- The core of an artificial hand's little finger, which has no drive: it keeps the finger curled, gives way when pushed and springs back.
- Datum: the point where the finger's line meets the knuckles' parting plane, 4.7 mm behind their front face.
- Two printed knuckle halves clamp the root between them. It must neither turn nor pull out.
- The ring finger's root is 18 mm to one side, and a clamping screw stands 9 mm to that side and 1 mm forward.
- Soft silicone is moulded round the rest. The finger runs forward about 20 mm, then curls toward the palm to about 31 mm forward and 34 mm up.
- Push at the tip: 5 N.
- Damp under a glove.

A core that bends and comes back calls for spring wire, and one piece can be finger and anchor together. I use 1.5 mm stainless 301, bent cold.

From the datum the wire runs 13.5 mm forward, turns 71° on an 8 mm radius and goes on straight for 20 mm. Its tip ends 27.6 mm forward and 24.3 mm up, so soft silicone remains over the end.

The finger's tip, beyond the wire's end, is about 43 mm from where the wire leaves the knuckles. There 5 N makes 215 N·mm, or 650 MPa in the wire, well within what hard spring wire recovers from.

Round wire would spin in its groove. The root therefore turns square across the hand on a 3 mm radius and ends in a straight 3.5 mm tail. Clamped flat between the halves, the tail stops both turning and pulling. It points toward the ring finger and stops short of the screw.

The part in CadQuery (millimetres):

```python
"""Little wire. The origin is the datum; forward is -x, up is +y, and the ring finger lies toward -z."""

import math
import cadquery as cq

WIRE_D = 1.5
WIRE_BEND = 71
WIRE_BEND_R = 8
LITTLE_WIRE = (13.5, 20, -1)
WIRE_HEEL, WIRE_TAIL, WIRE_TAIL_R = 0.5, 3.5, 3


def make_wire(legs):
    """The springy core of a passive finger. Its tail, bent across the hand, keys it between the knuckles' halves."""
    heel = WIRE_HEEL + WIRE_TAIL_R
    tail = cq.Vector(heel, 0, legs[2] * (WIRE_TAIL_R + WIRE_TAIL))
    tail_bend = cq.Vector(heel, 0, legs[2] * WIRE_TAIL_R)
    start = cq.Vector(WIRE_HEEL, 0, 0)
    knuckle = cq.Vector(-legs[0], 0, 0)

    angle = math.radians(WIRE_BEND)
    bend = knuckle + cq.Vector(-math.sin(angle), 1 - math.cos(angle), 0) * WIRE_BEND_R
    tip = bend + cq.Vector(-math.cos(angle), math.sin(angle), 0) * legs[1]

    path = cq.Wire.assembleEdges([
        cq.Edge.makeLine(tail, tail_bend),
        cq.Edge.makeTangentArc(tail_bend, tail_bend - tail, start),
        cq.Edge.makeLine(start, knuckle),
        cq.Edge.makeTangentArc(knuckle, cq.Vector(-1, 0, 0), bend),
        cq.Edge.makeLine(bend, tip),
    ])
    return cq.Workplane("XY", origin=tail.toTuple()).circle(WIRE_D / 2).sweep(path)


def make_little_wire():
    return make_wire(LITTLE_WIRE)


result = make_little_wire()
```
